This hand latch keeps a drone's folding arm closed in flight. Distances run outward from the arm's stop face and sideways from its axis. The arm has a lug 8.2 mm thick with a 5.2 mm cross bore, 33 mm out and 31 mm to the side. The fixed frame offers a lip 26 mm wide, its edge 36 mm to the side; its back is 6.6 mm behind the stop face there and slopes 4.5 degrees, thicker toward the axis. A 7 mm coil spring, 27 mm long when free, stands on the arm 70 mm out, seated 24 mm from the axis. The latch pulls an estimated 1.6 kN at most, must take up wear, and opens with one hand. With the arm folded away from the lip, the spring must stay captive; the arm's end flange, 56 mm across and 5 mm thick, is within reach. Use is outdoors and wet, at 80,000 a year.

At this volume a lever with hook, spring seat and finger plate in one piece is a die casting, in A380, with only the 5 mm pin hole drilled. It is 24 mm wide and 128 mm long, slotted to straddle the lug. The hook overlaps the lip by 5 mm. Its face has two slopes: nearly straight near the tip, so that it drops in freely, then about 1 in 3.5 at the foot, which wedges and takes up wear. The shank is cored from the back, leaving its flange on the side that is pulled. The spring sits on a 5 mm spigot, 37 mm from the pivot; a thumb near the far end has about 70 mm, so it needs half the spring's force, and more to free the wedge: at a friction of 0.3, about 8 N for each 100 N that still pulls on the hook. A 6 x 5 mm heel stands 2 mm clear of the arm's flange. Once the lip is gone, the heel lands there and keeps the spring pressed.

The model, in build123d:

```python
"""Arm latch. X runs outward from the arm's stop face. Z runs toward the arm's axis from the latch's back, which lies 48 to the side of that axis."""

import math
from build123d import *

DRAFT = 1
SIDES = (1, -1)  # left, right
UP = (0, 0, 1)
ROOT_FLANGE = 56
LATCH_PIVOT = (33, -31)
LATCH_BACK = -48
LATCH_W = 24
LATCH_LUG = 8.2
LATCH_PIN = 5
HOOK_FACE = [(-6, 10), (-7, 13.5), (-7.15, 17)]  # from foot to tip: the outer half drops freely behind the frame's lip, the inner half wedges on it
LATCH_PROFILE = [(-15, 0), (113, 0), (112.8, 8), (60, 8), (38, 22.5), (28, 22.5), (17, 13), (3, 10), *HOOK_FACE, (-10.5, 17), (-14.8, 9)]
HEEL_SPAN, HEEL_W, HEEL_GAP = (1.5, 7.5), 5, 2  # with the arm folded, the latch's heel stops on the arm's end flange and keeps the spring pressed
SPRING_X = 70


def tan(angle):
    return math.tan(math.radians(angle))


def outline(corners, radius=0):
    area = sum(a[0] * b[1] - a[1] * b[0] for a, b in zip(corners, [*corners[1:], corners[0]]))
    with BuildSketch() as sketch:
        Polygon(*(corners if area > 0 else corners[::-1]), align=None)
        if radius:
            fillet(sketch.vertices(), radius)
    return sketch.sketch


def rect(x0, x1, y0, y1, radius=0):
    return outline([(x0, y0), (x1, y0), (x1, y1), (x0, y1)], radius)


def centred(length, width, radius=0):
    return rect(-length / 2, length / 2, -width / 2, width / 2, radius)


def grown(sketch, amount):
    with BuildSketch() as wider:
        add(sketch)
        offset(amount=amount, kind=Kind.INTERSECTION)
    return wider.sketch


def pad(sketch, z0, z1, draft=DRAFT, mode=Mode.ADD, on=Plane.XY):
    """An extrusion that has the sketch's size at z0 and narrows by its draft toward z1."""
    height = abs(z1 - z0)
    if draft < 0:
        sketch, z0, z1, draft = grown(sketch, height * tan(-draft)), z1, z0, -draft
    with BuildPart(mode=Mode.PRIVATE) as prism:
        extrude(sketch, amount=height, dir=UP, taper=draft)
        if draft and z1 < z0:
            mirror(about=Plane.XY.offset(height / 2), mode=Mode.REPLACE)
    add(on.offset(min(z0, z1)) * prism.part, mode=mode)


def pocket(sketch, z0, z1, draft=DRAFT, on=Plane.XY):
    pad(sketch, z0, z1, draft, Mode.SUBTRACT, on)


def posts(spots, diameter, z0, z1, draft=DRAFT, mode=Mode.ADD, on=Plane.XY):
    """Round bosses that have their diameter at z0 and narrow by their draft toward z1."""
    height, foot = abs(z1 - z0), (Align.CENTER, Align.CENTER, Align.MIN)
    with Locations(*[on.location * Location((x, y, z0), (0 if z1 > z0 else 180, 0, 0)) for x, y in spots]):
        if draft:
            Cone(diameter / 2, diameter / 2 - height * tan(draft), height, align=foot, mode=mode)
        else:
            Cylinder(diameter / 2, height, align=foot, mode=mode)


def hole(at, along, d, depth, **more):
    return dict(at=tuple(Vector(at)), along=tuple(Vector(along)), d=d, depth=depth, **more)


def drill(holes):
    """Cuts a table of holes, each with its drill point; threads are plain, at the major diameter."""
    cutters = []
    for h in holes:
        r, depth = h.get("ream", h["d"]) / 2, h["depth"]
        mouth = h.get("tap", 2 * r) / 2
        sunk = h.get("countersink", 0) / 2
        profile = [(0, -0.5), (sunk, -0.5), (sunk, 0), (mouth, sunk - mouth)] if sunk else [(0, -0.5), (mouth, -0.5)]
        profile += [(mouth, h["tap_depth"]), (r, h["tap_depth"])] if "tap" in h else []
        face = Face(Wire.make_polygon([(x, 0, z) for x, z in profile + [(r, depth), (0, depth + 0.6 * r)]]))
        cutters.append(Plane(h["at"], z_dir=h["along"]) * Solid.revolve(face, 360, Axis.Z))
    add(cutters, mode=Mode.SUBTRACT)


def latch_holes():
    return [hole((LATCH_PIVOT[0], LATCH_W / 2, LATCH_PIVOT[1] - LATCH_BACK), (0, -1, 0), LATCH_PIN, LATCH_W + 1)]


machined = True

with BuildPart() as part:
    pad(outline(LATCH_PROFILE), -LATCH_W, LATCH_W, 0, on=Plane.XZ)
    pad(rect(-16, 114, -LATCH_W / 2, LATCH_W / 2, 4), 0, 24, 1.5, Mode.INTERSECT)
    pocket(rect(20, 52, -LATCH_LUG / 2 - 0.4, LATCH_LUG / 2 + 0.4, 1.5), 4, 24, -1)
    for s in SIDES:  # the shank is cored from the back, so that its flange lies on the side that is pulled
        pocket(Pos(2, 4.8 * s) * centred(28, 5, 2), 0, 6, 4)
    pocket(rect(46, 109, 3 - LATCH_W / 2, LATCH_W / 2 - 3, 1.5), 3, 24, -1)
    posts([(SPRING_X, 0)], 5, 2, 6, 4)
    pad(rect(*HEEL_SPAN, -HEEL_W / 2, HEEL_W / 2, 1), LATCH_PROFILE[-1][1], -LATCH_BACK - ROOT_FLANGE / 2 - HEEL_GAP, 2)
    if machined:
        drill(latch_holes())

result = part.part
```
